This is the base piece of a small guarded quadcopter. Datum: the centre between the rotors, heights from the floor, nose toward -y.

- Rotor axes at x, y = ±26.5. Propellers sweep 40 mm circles between heights 14.1 and 19.3.
- Each motor's 12.4 mm round foot sits at 3.8. Four M2x5 screws on a 9 mm circle, along x and y, come from below, through a 1.2 mm plate whose top is at 2.0 and whose ends reach 6.5 mm from the rotor axes. A 3 mm clip hangs under the foot.
- A circuit board floats on four rubber sleeves, bore 2.8, seated at 14.6, on both centre lines 18.4 out.
- Cover and upper board rest at 18.6, with 1.4 mm thread-forming screws at (±18.4, 0), (0, -22.3) and (0, 18.4). The cover's tail is a trough 7 mm wide that reaches back to y = 27, with its underside at 19.1.
- A 12 x 21.5 mm receiver lies under the board, on 11 x 15 mm tape.
- An 8.5 x 10.6 mm plug enters from below at (-0.75, 11.3).

Loads: 1.5 N of lift at each motor, and 30 N knocks on any guard. 5,000 a year.

The frame has to bend in a crash and recover, and it joins many small features, so it is one injection moulding in PA6.

Each guard is an octagonal band 4.8 mm tall: a flange 2 mm wide and 1.3 mm thick over a wall of about 1.4 mm. The flange puts material outward, where it resists a sideways knock. The sides stand 1.3 mm off the blade tips. Near the cover's tail the rear guards are cut down by 2 mm, which leaves 2.8 mm of wall and no flange.

Eight struts, about 2 mm wide, carry each motor pad. The motor's foot drops 0.3 mm into a 12.7 mm seat, which centres it and gives the M2 screws 2 mm of thread. A 4 mm hole clears the clip.

Toward the centre the guards are open, and low curved ribs close them and carry the posts. A post's 3.8 mm shoulder seats the sleeve and its 2.9 mm spigot fills the bore. A 1 mm tray holds the receiver, with a 9.1 x 11.2 mm way for the plug.

Everything draws vertically. Guard walls have 1 degree of draft, and faces where the mould's halves meet lean 4 degrees.

The part in build123d (millimetres):

```python
"""Frame."""

import functools
import math
from build123d import *

WHEELBASE = 75
ARM = WHEELBASE / 2 / math.sqrt(2)  # a motor's distance from each centre line
BOARD_PITCH = 26  # whoop board pattern, turned by 45 degrees
POST_AT = BOARD_PITCH / math.sqrt(2)
NOSE_POST_AT = 22.3
SCREW_POSTS = [(POST_AT, 0), (-POST_AT, 0), (0, -NOSE_POST_AT), (0, POST_AT)]
DRAFT, SHUT_DRAFT = 1, 4  # on the guards' walls, and where the mould's halves shut on each other; struts, ribs and posts have 0.6
MOTOR_SCREW_HEAD = 0.8  # the aircraft stands on these heads
BRACE_T = 1.2
BRACE_END_D = 13
MOTOR_PCD, MOTOR_SCREW_HOLE, CLIP_HOLE = 9, 2.2, 4  # 11xx motor foot: four M2 on a 9 mm circle
PAD_Z, PAD_T, PAD_D = MOTOR_SCREW_HEAD + BRACE_T, 2.1, 14.4
PAD_TOP = PAD_Z + PAD_T
MOTOR_SEAT, MOTOR_SEAT_D = 0.3, 12.7  # pilots the motor's foot, and lets its screws engage a full diameter
MOTOR_Z = PAD_TOP - MOTOR_SEAT
GUARD_TOP, GUARD_H, FLANGE_T = 19, 4.8, 1.3
GUARD_INSIDE, GUARD_WALL, GUARD_FLANGE = (21.4, 22.4), (22.8, 23.9), (23.4, 24.7)  # to the sides, to the corner flats
CORNER_PAD, CORNER_PAD_AT = (1.1, 4.6, 0.25), 23.6
STRUT_W, STRUT_KNEE = 2.2, 12.3
GUSSET_W, GUSSET_TO = 3.6, 24.3  # a block on the outside of the wall at a corner flat, which narrows into the strut
STRUT_HEEL = (BRACE_END_D / 2 + 0.4, MOTOR_SCREW_HEAD)  # the outer struts are deepest at their roots, round the brace's end
STRUT_UNDERSIDE = [(8.6, STRUT_HEEL[1]), (17.3, 4.7), (24.4, 12.9)]  # arcs: radius from the motor, height
GUARD_FOOT = (GUARD_INSIDE[1] - (GUARD_H + 1) * math.tan(math.radians(DRAFT)), GUARD_TOP - GUARD_H)  # a corner flat's lower inside edge
STRUT_TOP = [(8.6, PAD_TOP), (15.2, 6), (GUARD_FOOT[0] - (GUARD_FOOT[1] - STRUT_KNEE) * math.tan(math.radians(SHUT_DRAFT)), STRUT_KNEE)]
INNER_STRUT, INNER_STRUT_T = [(8.6, PAD_TOP), (15.5, 5.9), (23.4, 10.1)], 1.8
BAY = ARM - 1.9  # the guards are open inside this square
WEB_T = 1.8
BRIDGE_FRONT, BRIDGE_WALL = 38.4, 1.2
BRIDGE_SLOT_Y, BRIDGE_SLOT = 34.8, (8.2, 2.1)
TAIL_STEP_Y, TAIL_STEP = 33, 2
RIB_T, RIB_NODE_D = 1.2, 2.4
RIB_PLAN = [(9.9, 9.9), (17.5, 7.9), (25.5, 3)]  # arc from the inner strut to the guard's end
RIB_TOP = [(14, 10.3), (20, 11.6), (25.4, 16.7)]  # arcs: radius from the centre, height
RIB_UNDERSIDE = [(14, 7), (20, 8.1), (25.8, 13.2)]
CROSS_RIB_AT = 17.6
TRAY_Z, TRAY_T, TRAY_SIDE = RIB_UNDERSIDE[0][1], 1, 19.6  # receiver tray
TRAY_SLOT, TRAY_SLOT_AT = (13, 2.2), 7.2
USB_WAY = (9.1, 11.2, 1)  # through brace and tray, for the largest Micro-B plug of the USB standard, 8.5 x 10.6
POST_D, POST_TOP, SPIGOT_D, NOSE_POST_D = 3.8, 14.6, 2.9, 3
PILOT_D, PILOT_BOTTOM, POST_CORE_D = 1.15, 12.6, 1.6  # for 1.4 mm thread-forming screws
USB_AT = (-0.75, 11.3)  # upright micro-USB socket on the underside
RIM_Z = 18.6  # the canopy's lower edge, and the video board's underside
UP = (Align.CENTER, Align.CENTER, Align.MIN)
FAR = 80


def level(z):
    return Plane.XY.offset(z)


def at_motors():
    """The four motors, each with its +x pointing away from the centre."""
    return PolarLocations(WHEELBASE / 2, 4, start_angle=-45)


def at_motor_screws():
    return PolarLocations(MOTOR_PCD / 2, 4, start_angle=45)


def octagon(sides, flats):
    """A guard's outline: an octagon whose corners are cut to short flats."""
    with BuildSketch() as outline:
        RegularPolygon(sides, 8, major_radius=False)
        RegularPolygon(flats, 8, major_radius=False, rotation=22.5, mode=Mode.INTERSECT)
    return outline.sketch


def dish(arc, brim=2):
    """All that lies above a flat floor, the arc that rises from it and a flat brim, about z."""
    (r, z), top = arc[-1], GUARD_TOP + 2
    with BuildPart() as bowl:
        with BuildSketch(Plane.XZ):
            with BuildLine():
                ThreePointArc(*arc)
                Polyline((r, z), (r + brim, z), (r + brim, top), (0, top), (0, arc[0][1]), arc[0])
            make_face()
        revolve(axis=Axis.Z)
    return bowl.part


def well(outline):
    """A room that narrows downward: by the draft along the guards' band, and by more below it."""
    with BuildPart() as room:
        extrude(level(GUARD_TOP + 1) * outline, amount=-GUARD_H - 1, taper=DRAFT)
        extrude(room.faces().sort_by(Axis.Z)[0], amount=GUARD_FOOT[1] - 1, taper=SHUT_DRAFT)
    return room.part


def duct():
    """The room inside a guard."""
    return well(octagon(*GUARD_INSIDE))


def open_bay():
    """The room between the guards."""
    with BuildSketch() as square:
        Rectangle(2 * BAY, 2 * BAY)
    return well(square.sketch)


def tail_step():
    """The room that the rear guards leave beside the canopy's tail."""
    with BuildPart() as step:
        with BuildSketch(level(GUARD_TOP - TAIL_STEP)):
            with Locations((0, TAIL_STEP_Y)):
                Rectangle(20, 12, align=(Align.CENTER, Align.MAX))
        extrude(amount=TAIL_STEP + 1, taper=-SHUT_DRAFT)
    return step.part


def basket():
    """Motor pad and the eight struts that carry it. The inner strut points to -x."""
    top = GUARD_TOP - 1
    with BuildPart() as star:
        with BuildSketch(level(top)) as plan:
            Circle(PAD_D / 2)
            with PolarLocations(0, 4, angular_range=180):
                Rectangle(2 * ARM, STRUT_W)
            fillet([v for v in plan.vertices() if math.hypot(v.X, v.Y) < PAD_D], 1.2)
        extrude(amount=-top, taper=0.6)
    with BuildPart() as strut:
        with BuildSketch(Plane.XZ):
            with BuildLine():
                back = ThreePointArc(*STRUT_TOP)
                belly = ThreePointArc(*STRUT_UNDERSIDE)
                Polyline(back @ 0, (STRUT_HEEL[0] - 0.1, PAD_TOP), STRUT_HEEL, belly @ 0)
                rise = (top - STRUT_KNEE) * math.tan(math.radians(DRAFT))
                Polyline(back @ 1, GUARD_FOOT, (GUARD_FOOT[0] + (top - GUARD_FOOT[1]) * math.tan(math.radians(DRAFT)), top), (STRUT_UNDERSIDE[-1][0] + rise, top), belly @ 1)
            make_face()
        extrude(amount=STRUT_W, both=True)
    with BuildPart() as part:
        with BuildSketch(level(PAD_Z)):
            RegularPolygon(STRUT_TOP[0][0], 8, major_radius=False, rotation=22.5)
        extrude(amount=PAD_T)
        with PolarLocations(0, 7, start_angle=-135, angular_range=270, endpoint=True):
            add(strut.part)
        with BuildSketch(Plane.XZ):
            with BuildLine():
                back = ThreePointArc(*[(-r, z) for r, z in INNER_STRUT])
                belly = ThreePointArc(*[(-r, z - INNER_STRUT_T) for r, z in INNER_STRUT])
                Line(back @ 0, belly @ 0)
                Line(back @ 1, belly @ 1)
            make_face()
        extrude(amount=STRUT_W, both=True)
        add(star.part, mode=Mode.INTERSECT)
        with at_motor_screws():
            Cylinder(MOTOR_SCREW_HOLE / 2, FAR, mode=Mode.SUBTRACT)
        Cylinder(CLIP_HOLE / 2, FAR, mode=Mode.SUBTRACT)
        with Locations((0, 0, MOTOR_Z)):
            Cylinder(MOTOR_SEAT_D / 2, PAD_T, align=UP, mode=Mode.SUBTRACT)
    return part.part


def post_cores():
    """The four board posts are cored out from below"""
    with BuildPart() as pins:
        with BuildSketch(level(TRAY_Z - 1)):
            with PolarLocations(POST_AT, 4):
                Circle(POST_CORE_D / 2)
        extrude(amount=PILOT_BOTTOM - TRAY_Z, taper=DRAFT)
    return pins.part


def usb_way():
    with BuildSketch() as way:
        with Locations(USB_AT):
            RectangleRounded(*USB_WAY)
    return way.sketch


def board_bay():
    """Curved ribs, cross ribs, receiver tray and posts, all standing on one dished underside."""
    foot, high, lean = TRAY_Z - 1, 12, 0.6
    with BuildPart() as ribs:
        with BuildLine(level(foot)) as path:
            ThreePointArc(*RIB_PLAN)
        with BuildSketch(Plane(path.line @ 0, x_dir=Vector(0, 0, 1).cross(path.line % 0), z_dir=path.line % 0)):
            Trapezoid(RIB_T + 0.1, high, 90 - lean, align=(Align.CENTER, Align.MIN))
        sweep(path=path.line)
        with BuildSketch(level(foot)):
            with Locations((CROSS_RIB_AT, 0)):
                Rectangle(RIB_T + 0.1, 2 * RIB_PLAN[1][1])
                Rectangle(BAY + 0.6 - CROSS_RIB_AT, RIB_T + 0.4, align=(Align.MIN, Align.CENTER))
            with Locations(RIB_PLAN[0]):
                Circle(RIB_NODE_D / 2)
        extrude(amount=high, taper=lean)
        split(bisect_by=Plane.XZ, keep=Keep.BOTTOM)
        mirror(about=Plane.XZ)
    with BuildPart() as bay:
        with PolarLocations(0, 4):
            add(ribs.part)
        add(dish(RIB_TOP), mode=Mode.SUBTRACT)
        with BuildSketch(level(foot)):
            Rectangle(TRAY_SIDE, TRAY_SIDE)
            with GridLocations(2 * TRAY_SLOT_AT, 0, 2, 1):
                SlotOverall(*TRAY_SLOT, rotation=90, mode=Mode.SUBTRACT)
        extrude(amount=TRAY_T + 1)
        with BuildSketch(level(POST_TOP)):
            with PolarLocations(POST_AT, 4):
                Circle(POST_D / 2)
        extrude(amount=foot - POST_TOP, taper=-lean)
        with BuildSketch(level(POST_TOP)):
            with PolarLocations(POST_AT, 4):
                Circle(SPIGOT_D / 2)
        extrude(amount=RIM_Z - POST_TOP, taper=lean)
        with BuildSketch(level(RIM_Z)):
            with Locations((0, -NOSE_POST_AT)):
                Circle(NOSE_POST_D / 2)
        extrude(amount=foot - RIM_Z, taper=-lean)
        with BuildSketch(level(foot)):  # web between the two front posts
            with Locations((0, -(POST_AT + NOSE_POST_AT) / 2)):
                Rectangle(2.2, NOSE_POST_AT - POST_AT)
        extrude(amount=POST_TOP - foot - 0.4, taper=lean)
        extrude(level(foot) * usb_way(), amount=POST_TOP - foot + 1, taper=-lean, mode=Mode.SUBTRACT)
        add(dish(RIB_UNDERSIDE), mode=Mode.INTERSECT)
        with BuildSketch(level(RIM_Z)):
            with Locations(*SCREW_POSTS):
                Circle(PILOT_D / 2 + 0.04)
        extrude(amount=PILOT_BOTTOM - RIM_Z, taper=lean, mode=Mode.SUBTRACT)
        add(post_cores(), mode=Mode.SUBTRACT)
    return bay.part


@functools.cache
def make_frame():
    with BuildPart() as gusset:
        with BuildSketch(Plane.YZ.offset(GUSSET_TO)):
            half = [(GUSSET_W / 2, GUARD_TOP - FLANGE_T), (GUSSET_W / 2 - 0.1, GUARD_TOP - GUARD_H), (STRUT_W / 2 - 0.2, STRUT_KNEE + 0.4)]
            Polygon(*half[::-1], *[(-y, z) for y, z in half], align=None)
        extrude(amount=GUARD_INSIDE[0] - GUSSET_TO)
        split(bisect_by=Plane((GUSSET_TO, 0, GUARD_TOP - FLANGE_T), z_dir=(1, 0, -math.tan(math.radians(DRAFT)))), keep=Keep.BOTTOM)
    with BuildPart() as guard:
        extrude(level(GUARD_TOP) * octagon(*GUARD_FLANGE), amount=-FLANGE_T)
        extrude(level(GUARD_TOP - FLANGE_T) * octagon(*GUARD_WALL), amount=FLANGE_T - GUARD_H, taper=DRAFT)
        with BuildSketch(level(GUARD_TOP)):
            with PolarLocations(CORNER_PAD_AT, 5, start_angle=-90, angular_range=180, endpoint=True):
                RectangleRounded(*CORNER_PAD[:2], 0.3)
        extrude(amount=CORNER_PAD[2])
        with PolarLocations(0, 7, start_angle=-135, angular_range=270, endpoint=True):
            add(gusset.part)
    with BuildPart() as frame:
        with at_motors():
            add(guard.part)
        # Webs between the guards, and the slotted bridge at the front
        with BuildSketch(level(GUARD_TOP)):
            with PolarLocations(BAY + WEB_T / 2 - 0.2, 4):
                Rectangle(WEB_T + 0.4, 7)
            with Locations((0, BRIDGE_WALL / 2 - BRIDGE_FRONT)):
                Rectangle(16, BRIDGE_WALL)
        extrude(amount=-GUARD_H, taper=DRAFT)
        with BuildSketch(level(GUARD_TOP)):
            Polygon((-8, 0.5 - BRIDGE_FRONT), (8, 0.5 - BRIDGE_FRONT), (3.5, 1 - ARM), (-3.5, 1 - ARM), align=None)
            with Locations((0, -BRIDGE_SLOT_Y)):
                RectangleRounded(*BRIDGE_SLOT, 0.6, mode=Mode.SUBTRACT)
        extrude(amount=-FLANGE_T)
        with BuildSketch(level(GUARD_TOP)):
            with PolarLocations(BAY + WEB_T / 2, 3, start_angle=180, angular_range=180, endpoint=True):
                RectangleRounded(*CORNER_PAD[:2], 0.3)
        extrude(amount=CORNER_PAD[2])
        # Ducts, and the open bay in the middle
        with at_motors():
            add(duct(), mode=Mode.SUBTRACT)
        add(open_bay(), mode=Mode.SUBTRACT)
        with at_motors():
            add(basket())
        add(tail_step(), mode=Mode.SUBTRACT)
        add(board_bay())
    return frame.part


result = make_frame()
```
